Cords hang beside the sideways-swinging handles of a power module's breakers, and one leaning across a handle with 50 N must neither switch it nor break its protection. Taking the middle between two M3 screws, 42.2 mm apart on the flat steel face, as datum, the handle has a drum 26 mm across and 12 wide, its axis 8 mm behind the face and 2.5 to the left, and a lever 8 mm wide that reaches 20 mm from the axis and swings 20° each way. The screws are 8 mm long and must enter the breaker by 4 mm after a 0.5 mm washer and the 1.5 mm face; the next handle is 60 mm along and a cord bushing starts 14.4 mm below, it must be self-extinguishing, and 12,000 are made yearly.

A channel with a wall above and below the lever stops a cord lying across it, while its open ends let a fingertip reach the lever. The lever stands 20 - 8 = 12 mm off the face at mid-swing, so the walls are 12 mm high.

The screw fixes the floor under its washer: 8 - 0.5 - 1.5 - 4 = 2 mm. Elsewhere the floor is 3 mm thick, so each 7 mm washer lies in a round seat 8 mm across. The walls are also 3 mm at the root, for even cooling. They stand 15.5 mm apart at the floor, and a 29.5 x 14 mm window clears the drum by 1 mm on each flank.

The window leaves the walls tied to the floor only over about 12 mm at each end. With 50 N at mid-length, the root of a 2 mm wall would average 50 x 10 / 15.3 = 33 MPa. Self-extinguishing PC-ABS yields at roughly 50. Near one end, though, a single 12 mm root takes nearly the whole load, at 50 x 10 / 7.65 = 65 MPa, so 2 mm is too weak there by about 15 MPa. A 2 mm floor beside that root would bend as hard when a cord pushes the wall inwards, at 50 x 11 / 8.2 = 67 MPa, so thicker walls alone would not do. With both at 3 mm, the single root bears 50 x 9 / 17 = 26 MPa and the floor 50 x 10.5 / 18.4 = 29, or 50 x 10.5 / 15.1 = 35 in line with a washer's edge, where the seat thins it. Inside that edge the screw clamps the floor to the steel. A load near one end still needs a test.

It is injection moulded in a plain two-plate tool, with 1° draft and 0.4 mm root fillets. At 54 x 21.5 mm it stays clear of its neighbours, and of the bushing by 3.6 mm.

CAD program (CadQuery, mm):

```python
"""Handle guard."""

import math
import cadquery as cq

m3_clear = 3.6
draft, root_r = 1, 0.4  # of the mouldings
insert_span = 42.2
window_l, window_w = 29.5, 14
guard_l, guard_w, guard_h, guard_t, guard_slope, guard_r = 54, 21.5, 12, 3, 80, 3
seat_d, seat_t = 8, 2  # the thinner floor under each washer, so that the screw enters by 4

top_l = guard_l - 2 * guard_h / math.tan(math.radians(guard_slope))

side = (
    cq.Workplane("XZ")
    .polyline([
        (-guard_l / 2, 0),
        (guard_l / 2, 0),
        (top_l / 2, guard_h),
        (-top_l / 2, guard_h),
    ])
    .close()
    .extrude(guard_w, both=True)
    .edges("|Y and >Z")
    .fillet(guard_r)
)

channel = (
    cq.Workplane("XY", origin=(0, 0, guard_t))
    .rect(guard_l, guard_w - 2 * guard_t)
    .extrude(guard_h, taper=-draft)
)

guard = (
    cq.Workplane("XY")
    .rect(guard_l, guard_w)
    .extrude(guard_h, taper=draft)
    .intersect(side)
    .cut(channel)
)

# fillets along the foot of both walls
guard = (
    guard.edges("|X")
    .edges(cq.selectors.BoxSelector(
        (-guard_l, -guard_w, guard_t / 2), (guard_l, guard_w, 2 * guard_t)
    ))
    .fillet(root_r)
)

# window and M3 screw holes through the floor, and the washers' seats in it
guard = (
    guard.copyWorkplane(cq.Workplane("XY"))
    .rect(window_l, window_w)
    .cutBlind(guard_t)
    .copyWorkplane(cq.Workplane("XY"))
    .rarray(insert_span, 1, 2, 1)
    .circle(m3_clear / 2)
    .cutBlind(guard_t)
    .copyWorkplane(cq.Workplane("XY", origin=(0, 0, seat_t)))
    .rarray(insert_span, 1, 2, 1)
    .circle(seat_d / 2)
    .cutBlind(guard_t - seat_t)
)

result = guard
```
